The installer of a motorhome transfer switch connects stranded copper cables to its power terminals. This part grips one cable and passes its current down to a flat contact. Sizes are in mm from the foot's centre.

- Wire of 10 to 4 AWG, entering parallel to the contact. Up to 70 A continuously.
- A 7/16-20 UNF set screw, driven from the front at 2.8 N·m, presses the strands. Its dog point is 7.5 across and 5.6 long.
- An M5 screw from below holds the part down and reaches up to 6.3 into it. It must not touch the wire.
- Barriers stand 14 apart. Behind the foot, a screw head 2.4 high starts at 7.2.
- Live metal, set screw included, may stand 33 above the foot.
- Dry enclosure, 40 °C outside it, road vibration.
- 180,000 a year.

An extruded bar already contains the wire way, so each lug needs only sawing, drilling and tapping. Aluminium 6061-T6 extrudes well and holds a thread. Tin keeps oxide from forming between it and the copper.

**Height, 24.** From the foot up:
- 10 to the wire's bed. The M5 thread is 7.5 deep for a screw that enters 6.3, and its drill stops at 8.8, so 1.2 of metal closes the bed. This hole and the set screw's, which ends 10.5 above the foot, must be finished with flat-bottomed drills: an ordinary drill's point, 1.3 long here and 3.0 long there, would pierce the bed.
- 6.5 of wire way.
- 7.5 of full thread for the set screw.

**Way, 8 wide.** The 7.5 dog presses the strands over nearly the whole width of the bed.

**Strength.** At 2.8 N·m the screw presses with about 2.8 / (0.2 x 0.0111) = 1,260 N. The sides of the way keep about 59 mm² where the thread cuts into them: 21 MPa, which is low for this alloy.

**Foot, 13.4 x 14.** The barriers, 0.3 away on each side, stop it from turning while the cable is tightened.

The model, in build123d:

```python
"""Lug. The set screw's dog fills the wire way and presses the strands on a solid bed."""

from build123d import *

POLE_W = 14
PLAY = 0.3
LUG_W, LUG_L, LUG_H = POLE_W - 2 * PLAY, 14, 24
LUG_THREAD = 11.11
LUG_DRILL = 9.9
LUG_WAY, LUG_BED, LUG_DRILL_Z, LUG_TAP_Z = (8, 6.5), 10, 10.5, 12.5  # for 10 to 4 AWG
FOOT_DRILL, FOOT_DRILL_Z, FOOT_TAP_Z = 4.2, 8.8, 7.5
O = [(0, 0)]


def pad(spots, size, start, end, draft=0, r=0, on=Plane.XY, mode=Mode.ADD):
    """Sketches a circle (one size) or a rectangle (two sizes) at each spot, and extrudes it from start to end."""
    with BuildSketch(on.offset(start), mode=Mode.PRIVATE) as outline, Locations(*spots):
        if not isinstance(size, tuple):
            Circle(size / 2)
        elif r:
            RectangleRounded(*size, r)
        else:
            Rectangle(*size)
    extrude(outline.sketch, end - start, taper=draft, mode=mode)


def cut(*sizes, **options):
    pad(*sizes, mode=Mode.SUBTRACT, **options)


with BuildPart() as lug:
    pad([(0, LUG_H / 2)], (LUG_W, LUG_H), -LUG_L / 2, LUG_L / 2, r=0.5, on=Plane.XZ)
    cut([(0, LUG_BED + LUG_WAY[1] / 2)], LUG_WAY, -LUG_L, LUG_L, r=0.4, on=Plane.XZ)
    cut(O, LUG_DRILL, LUG_DRILL_Z, LUG_H)
    cut(O, LUG_THREAD, LUG_TAP_Z, LUG_H)
    cut(O, FOOT_DRILL, 0, FOOT_DRILL_Z)
    cut(O, 5, 0, FOOT_TAP_Z)

result = lug.part
```
